At the rear of a site robot, an operator needs a stop button, a brake release button, a key switch and a charging socket. This part carries them. x from the middle, z from the floor.
- It is screwed to the outer face of a beam: flat from x −124 to 124, z 562 to 628, M5 threads at x ±72, z 590.
- Controls: for 22 mm holes, collars 29.5 across; the stop's head is 40. They reach 46 mm back from the panel's front. Behind the beam's face 46 mm are free, but only below z 562 and outside x ±100.
- A leg swings out through the panel's plane below the beam, between x −80 and 65.
- Stay within x ±152 and below z 628, clear of legs and load.
- Someone may push any control with 150 N.
- Rain and dust; ten a year.

The controls can't sit in front of the beam, as they need 46 mm behind them, and the leg needs the middle. That leaves two places, below the beam on either side. So the panel is a wide band on the beam with two arms hanging from it, 208 mm apart.

Each arm is 44 mm wide and carries two controls, one above the other. Their pitch is 38 mm: the stop's 40 mm head and the collar below it then stay 3 mm apart. Stop and release share one arm, key and charging socket the other.

A flat 3 mm plate of 6061-T6 is enough. The worst push is 150 N on a lower control, 38 mm below the upper hole, where only 21.7 mm of width remain: 5,700/32.6 = 175 MPa, against a yield of about 275. In 2 mm it would be 394.

The laser cuts outline and holes in one go, with no bending and no tool. Corners are rounded to 8 mm, edges are tumbled because hands touch them, and the plate is anodised.

The plate alone doesn't keep rain and dust off the backs of the controls. They would stand open below the beam, and water across the stop's contacts could keep its circuit closed when it is pushed. So a closed box sits behind each arm. It is a piece of its own, printed in ASA, and this is asked of its designer: 44 mm wide, from z 480 to 561, its lower corners rounded to 8 mm like the arm's, with 2 mm walls, a 1.5 mm back, a foam seal round the rim and on the ends of the screw bosses, and membrane grommets for the leads in the side toward the middle. With the seal pressed it is 45 mm deep. The controls reach 43 mm behind the plate, which leaves 0.5 mm inside the box and 1 mm behind it. A hard push may lean the box's lower edge on the frame there; its walls carry that.

Four 2.9 mm tapping screws hold each box, through 3.4 mm holes near the arm's corners into blind bosses. Across the upper two holes 37.2 mm of width remain, and a push on the lower control, 56 mm below, gives 8,400/55.8 = 151 MPa, less than at the control's hole. The boxes go on when the controls are wired, before the panel is screwed to the beam.

The part in OpenSCAD (millimetres):

```openscad
// Control panel.

$fn = 96;

CLEAR_3 = 3.4;
CLEAR_5 = 5.5;
BEAM_LOW = 562;
PANEL_T = 3;
PANEL_X = 126;
PANEL_ARM = 44;
PANEL_Z = [480, 610];
PANEL_HOLE = 22.3;
CONTROLS = [
    [PANEL_X, 538],   // stop
    [PANEL_X, 500],   // release
    [-PANEL_X, 538],  // key
    [-PANEL_X, 500],  // charge
];
BRACKET_SCREW_X = 72;
BRACKET_SCREW_Z = 590;
BOX_SCREWS = [for (s = [-1, 1], t = [-1, 1], z = [486, 556]) [s * PANEL_X + t * 16.5, z]];  // for the closed box behind each arm
CORNER_R = 8;

module drill(points, d) {
    for (p = points) translate(p) circle(d = d);
}

// Rounds the outer and the inner corners.
module rounded(r) {
    offset(r = -r) offset(r = 2 * r) offset(delta = -r) children();
}

// Stands a profile of x and z up, from y = 0 to y = t.
module upright(t) {
    translate([0, t, 0]) rotate([90, 0, 0]) linear_extrude(t) children();
}

outer = PANEL_X + PANEL_ARM / 2;
inner = PANEL_X - PANEL_ARM / 2;
half = [[inner, BEAM_LOW], [inner, PANEL_Z[0]], [outer, PANEL_Z[0]], [outer, PANEL_Z[1]]];

upright(PANEL_T) difference() {
    rounded(CORNER_R)
        polygon(concat(half, [for (i = [len(half) - 1 : -1 : 0]) [-half[i][0], half[i][1]]]));
    drill([for (s = [-1, 1]) [s * BRACKET_SCREW_X, BRACKET_SCREW_Z]], CLEAR_5);
    drill(CONTROLS, PANEL_HOLE);
    drill(BOX_SCREWS, CLEAR_3);
}
```
